A thermoformed ABS front cover hangs on a centrifuge's steel front wall by four headed studs, two near each side. The cover has no bosses, so something must join each stud to it.

- Datum: the corner where the cover's side meets the wall's front face.
- The cover's side runs forward from there, leaning inward by 3°. It is flat for 30 mm, then curves into the front.
- The stud's axis is square to the wall and 34 mm in from the corner. It is a shoulder screw with an M4 thread 5 mm long, which points forward, away from the wall.
- The cover with its control panel weighs about 2 kg, or 5 N for each of the four.
- Left and right sides mirror each other; one part should serve both.
- Yearly need: 4,800.

An angle does the job: one leg glued to the cover's side, the other lying along the wall with the stud in it. It is laser cut from 2 mm galvanised sheet and bent once.

The bend closes to 87° instead of 90°, so the glued leg follows the side's 3° lean and the adhesive film stays even. That leg is 26 mm deep and ends before the side's flat part does. It is 50 mm long and, less the bend, offers about 22 x 50 = 1,100 mm² to the adhesive.

The other leg is 44 mm long, which leaves 10 mm of steel beyond the stud's centre. Two millimetres would give M4 fewer than three turns, so the 5.4 mm hole takes a clinch nut.

The hole lies in the middle of the 50 mm length. Turned end for end, the same bracket fits the other side of the cover.

The model, in build123d:

```python
"""Cover bracket."""

from math import cos, radians, sin, tan
from build123d import *

X = Vector(1, 0, 0)
Y = Vector(0, 1, 0)
CUT = Mode.SUBTRACT
WALL_T = 2
CLINCH_HOLE = {4: 5.4, 5: 6.4}
COVER_DRAFT = 3
COVER_STUD_IN = 34


def polar(r, angle):
    return r * cos(radians(angle)), r * sin(radians(angle))


def facing(at, way):
    return Plane(at, z_dir=way).location


def outline(*corners):
    """A closed outline; a corner's third number is its radius."""
    with BuildSketch() as shape:
        area = sum(a[0] * b[1] - a[1] * b[0] for a, b in zip(corners, corners[1:] + corners[:1]))
        Polygon(*[c[:2] for c in (corners if area > 0 else corners[::-1])], align=None)
        for x, y, radius in (c for c in corners if len(c) == 3):
            fillet(shape.vertices().sort_by_distance((x, y, 0))[0], radius)
    return shape.sketch


def rods(d, starts, way, length, mode=Mode.ADD):
    with Locations(*[facing(p, way) for p in starts]):
        Cylinder(d / 2, length, align=(Align.CENTER, Align.CENTER, Align.MIN), mode=mode)


def holes(d, starts, way, depth):
    rods(d, starts, way, depth, CUT)


def flange(corner, inward, toward, height, length, t, reach=None, lean=0):
    """A bent edge of inside radius t; corner is the middle of its outer corner line."""
    tip, reach = Vector(polar(height, 90 - lean)), reach or 3 * t
    back = tip + polar(t, -lean)
    with BuildPart() as edge:
        with BuildSketch(Plane(corner, inward, inward.cross(toward))):
            add(outline((reach, 0), (0, 0, 2 * t), (tip.X, tip.Y), (back.X, back.Y), (t * tan(radians(45 + lean / 2)), t, t), (reach, t)))
        extrude(amount=length / 2, both=True)
    return edge.part


with BuildPart() as bracket:
    add(flange((0, 0, 0), X, -Y, 26, 50, WALL_T, reach=COVER_STUD_IN + 10, lean=COVER_DRAFT))
    holes(CLINCH_HOLE[4], [(COVER_STUD_IN, 0, 0)], -Y, WALL_T)

result = bracket.part
```
